Every folding propeller blade of a washing drone swings on one of these, and 1,200 are used a year. Counted up from the hub's underside, the 8.00 mm hub bore supports it from 0 to 3.5 mm, the blade's bronze bush (8.02 mm bore) lies from 7.7 to 15.7 mm, and a top plate with an 8.03 mm bore from 16.7 to 19.7 mm. The blade pulls sideways with 2.8 kN at full speed, must stay free to fold by hand, and works in spray; the pin must come out for a blade change, with about 3 mm of room below the hub and open air above.

Bending settles this pin. The relief under the head leaves the plate only 1.9 mm of shank to bear on. The hub carries 1.06 kN and the plate 1.74 kN, which gives about 7.7 N m inside the bush. With an M5 thread 10 mm deep from below, the 7.98 mm shank sees roughly 180 MPa where the thread ends. Stainless 420 bears that even unhardened, but it resists the spray well only when hardened, so the pin is hardened before grinding and passivated after it.

The pin is turned with a 12 mm head, and its shank is ground to run in the bush. A relief 1.1 mm wide and 0.2 mm deep under the head lets the grinding wheel run out.

The shank is 19.8 mm long, 0.1 mm more than the stack. The screw that closes it therefore tightens on the pin's own end, and can't squeeze the hub and lock the blade. A low button head fits the room below, but the propeller must come off the motor before that screw can be drawn out. The pin's head has a 4 mm hexagon socket, so it can be held while the screw is turned.

The model, in build123d:

```python
"""Blade pin. z points up from the underside of its head, which lies 19.7 mm above the hub's underside."""

from build123d import *

PITCH = {2.5: 0.45, 3: 0.5, 4: 0.7, 5: 0.8, 6: 1}  # ISO coarse threads
RELIEF_W, RELIEF_DEPTH = 1.1, 0.2  # lets the grinding wheel run out at a shoulder
PIN_D = 8
PIN_HEAD = (12, 2.5)
PIN_THREAD = (5, 10)
PIN_KEY, PIN_PILOT, PIN_PLAY = (4, 3), (4.1, 4.5), 0.1  # hexagon socket and the hole it is broached from: size, depth
HUB_T = 6.5
HUB_PLATE_T = 3
ROOT_T = 8
BLADE_WASHER = (PIN_D + 0.2, 24, 1)
BLADE_LIFT = 0.2
HUB_H = HUB_T + BLADE_LIFT + ROOT_T + 2 * BLADE_WASHER[2]
UP = (Align.CENTER, Align.CENTER, Align.MIN)
Z = Vector(0, 0, 1)


def rod(at, along, d, length, mode=Mode.ADD):
    """From a point, or from each of a list of points."""
    with Locations(*[Plane(origin=point, z_dir=along) for point in (at if isinstance(at, list) else [at])]):
        Cylinder(d / 2, length, align=UP, mode=mode)


def hole(at, along, d, depth):
    rod(at, along, d, depth, Mode.SUBTRACT)


def tapped(at, along, d, depth):
    """A blind thread, drilled three pitches deeper."""
    hole(at, along, d, depth)
    hole(at, along, d - PITCH[d], depth + 3 * PITCH[d])


def half_section(points):
    """A sketch of (radius, z) points, to be revolved about z."""
    with BuildSketch(Plane.XZ) as section:
        Polygon(*points, align=None)
    return section.sketch


def tube(d, wall, length, cross_holes=()):
    """A tube along z from 0; cross_holes: (z, direction, diameter, through both walls)."""
    with BuildPart() as part:
        with BuildSketch():
            Circle(d / 2)
            Circle(d / 2 - wall, mode=Mode.SUBTRACT)
        extrude(amount=length)
        for z, along, size, both in cross_holes:
            hole(Z * z - along * d / 2, along, size, d if both else d / 2)
    return part.part


def grinding_relief(shoulder, d):
    """Under a shoulder at that height, on a shaft along z."""
    add(Pos(0, 0, shoulder - RELIEF_W) * tube(d + 2, 1 + RELIEF_DEPTH, RELIEF_W), mode=Mode.SUBTRACT)


def hex_sketch(z, across_flats):
    with BuildSketch(Plane.XY.offset(z)) as sketch:
        RegularPolygon(across_flats / 2, 6, major_radius=False)
    return sketch.sketch


PIN_SHANK = PIN_D - 0.02
BLADE_PIN_L = HUB_H + HUB_PLATE_T + PIN_PLAY


def pin_outline(length, stock=0):
    """From the shank's end to the head's top; stock is left on the shank for grinding."""
    r, head, top = PIN_SHANK / 2, PIN_HEAD[0] / 2, PIN_HEAD[1]
    return [(r - 0.4, -length), (r + stock, 0.4 + stock - length), (r + stock, 0), (head, 0), (head, top - 0.5), (head - 0.5, top)]


length = BLADE_PIN_L

with BuildPart() as pin:
    revolve(half_section([(0, -length), *pin_outline(length), (0, PIN_HEAD[1])]), Axis.Z)
    grinding_relief(0, PIN_SHANK)
    tapped((0, 0, -length), Z, *PIN_THREAD)
    hole((0, 0, PIN_HEAD[1]), -Z, *PIN_PILOT)
    extrude(hex_sketch(PIN_HEAD[1], PIN_KEY[0]), -PIN_KEY[1], mode=Mode.SUBTRACT)

result = pin.part
```
